The removable right wing panel of a drone needs an inner end piece. Datum: the leading edge at the joint, measuring back along the joint.

1. Two tubes pass through it, square to the joint, and stick out to plug into the aircraft: 25 mm at 86 mm back, and 14 mm at 160 mm.
2. The space between the skins is about 42 mm high at the tubes and 31 mm at 235 mm. Both skins are bonded on.
3. An electrical plug, 26 x 11 mm and 14 mm deep, sits at 235 mm and faces the aircraft.
4. The control surface hinges on a 2 mm wire that comes through at 302 mm, 1.3 mm below the middle plane and about 5° off square. It ends in a 9 mm hook pointing forward. The wire must draw out by hand when the panel is off, and be unable to move when it is on.
5. The aircraft's own end face stands 0.8 mm away.
6. 100 a year.

The hinge wire gives this rib its special feature. I sink the hook into the face towards the aircraft, in a small block with a 2.3 mm bore for the wire and a slot for the bend. With the panel plugged on, the aircraft's end face is only 0.8 mm away and shuts the hook in. With the panel off, a fingernail lifts it out. The slot alone wouldn't let one under the hook: it leaves 0.2 mm beside the wire and 1 mm ahead of its tip, and the tip stands only 0.5 mm out of the face. So I cut a notch, 12 mm high, centred on the wire and 4 mm deep, from 3 mm behind the hook's tip forward into the oval window. It gives the nail 2.5 mm under the wire. Beside the block it goes through the plate, and leaves 2.4 mm of it above and 2.7 mm below. No clip or screw is needed.

The rest holds tubes and skins. The plate is 3 mm thick and follows the wing's inside. Sleeves 13 mm long, with 2 mm walls, give the tubes bond length, and a 10 mm high bridge keeps their spacing. The bores are 0.3 mm over the tubes for adhesive.

Round the plug the rib is doubled to 6 mm, since the opening weakens it and the plug is pushed there at each fitting. Two oval windows save weight.

Sleeves, slanting bore and curved edge come out of one PA12 powder print.

CAD program (CadQuery, mm):

```python
"""Right panel rib."""

import math
import cadquery as cq

WING_Z = 472
WING_SKIN = 1.1
GLUE = 0.1
BUTT = 0.18
SLIP = 0.3
LEAD_X, LEAD_SWEEP = 489, 30.4  # edges at the centreline
TRAIL_X, TRAIL_SWEEP = 40, 25.7
FOIL, REFLEX, REFLEX_AT = 0.1425, 0.4, 0.45  # 11% section; its mean line is arched ahead of this share of the chord and turned up behind it, which trims the wing
SEAM_Y, SEAM_GAP = 660, 0.8  # the seam is square to the leading edge
TIP_Y = 1036  # the winglet is bonded on here
ELEVON_Y = 754
ELEVON_CHORD = 41.5
HINGE_Z = WING_Z - 1.3
HINGE_WIRE = 2
SPARS = [(100, 28, 1.5, 25, 495), (185, 16, 1, 14, 535)]
RIB_T = 3
PLUG_X = -235


def tan(degrees):
    return math.tan(math.radians(degrees))


def cos(degrees):
    return math.cos(math.radians(degrees))


def sin(degrees):
    return math.sin(math.radians(degrees))


def block(x0, x1, y0, y1, z0, z1, at="XY"):
    return cq.Workplane(at).transformed(offset=(x0, y0, z0)).box(x1 - x0, y1 - y0, z1 - z0, centered=False)


def span():
    """At the seam's front end: x square to the leading edge, y along it."""
    return cq.Plane(origin=(LEAD_X - SEAM_Y * tan(LEAD_SWEEP), -SEAM_Y, WING_Z), xDir=(cos(LEAD_SWEEP), -sin(LEAD_SWEEP), 0), normal=(0, 0, 1))


def hinge():
    """At the middle of the elevon's axis, which is y; in the span's frame."""
    ahead = cq.Vector(cos(TRAIL_SWEEP), -sin(TRAIL_SWEEP), 0)
    middle = cq.Vector(TRAIL_X - ELEVON_Y * tan(TRAIL_SWEEP), -ELEVON_Y, HINGE_Z) + ahead * (ELEVON_CHORD - WING_SKIN)
    turn = LEAD_SWEEP - TRAIL_SWEEP
    return cq.Plane(origin=span().toLocalCoords(middle), xDir=(cos(turn), sin(turn), 0), normal=(0, 0, 1))


def chord_ends(y):
    """Leading and trailing edge of the straight wing."""
    return LEAD_X - abs(y) * tan(LEAD_SWEEP), TRAIL_X - abs(y) * tan(TRAIL_SWEEP)


def foil_squared(s):
    """The aerofoil of wings, legs and blades: the square of its height at the share s of its chord."""
    return s * (1 - s) * (1.1 - min(max(s, 0), 1)) / 1.1 / (1 + max(-s, s - 1, 0))


def camber(s, side):
    """How much fuller the wing's upper (1) or lower (-1) face is than the aerofoil."""
    return 1 + side * REFLEX * (REFLEX_AT - min(max(s, 0), 1))


def outside(x, y, z):
    """About how far a point lies outside the wing's moulds, which shape the skins' inner face."""
    lead, trail = chord_ends(y)
    s = (lead - x) / (lead - trail)
    thick = (FOIL * (lead - trail)) ** 2 * foil_squared(s)
    rise = abs(z - WING_Z) / camber(s, 1 if z > WING_Z else -1)
    return math.sqrt(max(rise ** 2 - thick + max(x - lead, trail - x, 0) ** 2 + 45 ** 2, 0)) - 45


def reach_skin(path):
    """Where path(t), which starts inside and ends outside for t from 0 to 1, meets the moulds' surface."""
    low, high = 0, 1
    for _ in range(30):
        t = (low + high) / 2
        low, high = (t, high) if outside(*path(t)) < 0 else (low, t)
    return cq.Vector(*path(low))


def skin_z(x, y, side):
    """Height of the skin's inner face, above (1) or below (-1) the seam."""
    return reach_skin(lambda t: (x, y, WING_Z + side * 300 * t)).z


def skin_normal(p, level=False):
    steps = (cq.Vector(0.02, 0, 0), cq.Vector(0, 0.02, 0), cq.Vector(0, 0, 0 if level else 0.02))
    return cq.Vector(*[outside(*(p + d).toTuple()) - outside(*(p - d).toTuple()) for d in steps]).normalized()


def skin_row(y, side, count=28):
    """Points and normals of the section at y, from its front to its rear."""
    start = sum(chord_ends(y)) / 2
    front, rear = [reach_skin(lambda t: (start + way * t, y, WING_Z + side * BUTT / 2)) for way in (1200, -1200)]
    row = []
    for k in range(count + 1):
        x = (front.x + rear.x) / 2 + (front.x - rear.x) / 2 * cos(180 * k / count)
        p = front if k == 0 else rear if k == count else cq.Vector(x, y, skin_z(x, y, side))
        n = skin_normal(p, k in (0, count))
        row.append((p, cq.Vector(n.x, 0, n.z) * (1 / (1 - n.y ** 2))))
    return row


def skin_edge(y, side, offset):
    points = [span().toLocalCoords(p + n * offset) for p, n in skin_row(y, side)]
    return cq.Edge.makeSpline(points, parameters=list(range(len(points))))


def closed(a, b):
    """Two curves that run the same way, joined at both ends."""
    return cq.Wire.assembleEdges([a, cq.Edge.makeLine(a.endPoint(), b.endPoint()), b, cq.Edge.makeLine(b.startPoint(), a.startPoint())])


OUTER = (-440, -(TIP_Y + 20))


def wing_room(offset=-GLUE):
    """The inside of the straight wing, less the bond line; or out to another offset."""
    return cq.Workplane(obj=cq.Solid.makeLoft([closed(skin_edge(y, 1, offset), skin_edge(y, -1, offset)) for y in OUTER]))


def spar_x(k):
    """A spar's place behind the leading edge, square to it."""
    return -SPARS[k][0] * cos(LEAD_SWEEP)


PLUG_SIZE = (26, 11, 14)


def seam_rib(y0, y1, sleeves, play):
    """A rib beside the seam, with sleeves for the tubes, a bridge between them and a window for the plug."""
    room = wing_room()
    rib = block(-322, -4, y0, y1, -40, 40).intersect(room)
    for k in (0, 1):
        rib = rib.union(
            cq.Workplane("XZ", origin=(spar_x(k), sleeves[1], 0)).circle(play[k] / 2 + 2).extrude(sleeves[1] - sleeves[0])
        )
    rib = rib.union(block(spar_x(1), spar_x(0), *sleeves, -5, 5))
    rib = rib.union(block(PLUG_X - PLUG_SIZE[0], spar_x(1) + 20, y0 - RIB_T, y1, -40, 40).intersect(room))  # doubled from the rear tube past the plug
    for k in (0, 1):
        rib = rib.cut(cq.Workplane("XZ").center(spar_x(k), 0).circle(play[k] / 2).extrude(20, both=True))
    rib = rib.cut(cq.Workplane("XZ").center(PLUG_X, 0).rect(PLUG_SIZE[0] + 0.4, PLUG_SIZE[1] + 0.4).extrude(20, both=True))
    for x, length, height in [(-42, 40, 20), (-280, 30, 10)]:
        rib = rib.cut(cq.Workplane("XZ").center(x, 1).ellipse(length / 2, height / 2).extrude(20, both=True))
    return rib


HOOK_Y = 292
HOOK_L = 9
HOOK_R = 3
NAIL_BACK, NAIL_H, NAIL_UNDER = 3, 12, 2.5  # a fingernail's notch: its reach behind the hook's tip, its height, and its room under the wire


def make_right_panel_rib():
    """The hinge wire's hook lies in its face, where the centre section's rib shuts it in."""
    play = HINGE_WIRE / 2 + SLIP / 2
    at = hinge()
    wire = cq.Workplane(at).transformed(rotate=(90, 0, 0), offset=(0, HOOK_Y - 2.5, 0)).circle(play).extrude(7.5, both=True)
    return (
        seam_rib(-SEAM_GAP / 2 - RIB_T, -SEAM_GAP / 2, (-14, -1), [s[3] + SLIP for s in SPARS])
        .union(block(-5, HOOK_L + 5, HOOK_Y - 7, HOOK_Y, -4, 4, at))
        .cut(wire)
        .cut(block(-play, HOOK_L + 1, HOOK_Y - HOOK_R, HOOK_Y + 5, -play - 0.05, play + 0.05, at))
        .cut(block(HOOK_L - NAIL_BACK, HOOK_L + 6, HOOK_Y - HINGE_WIRE / 2 - NAIL_UNDER, HOOK_Y + 5, -NAIL_H / 2, NAIL_H / 2, at))  # on into the oval window
    )


result = make_right_panel_rib()
```
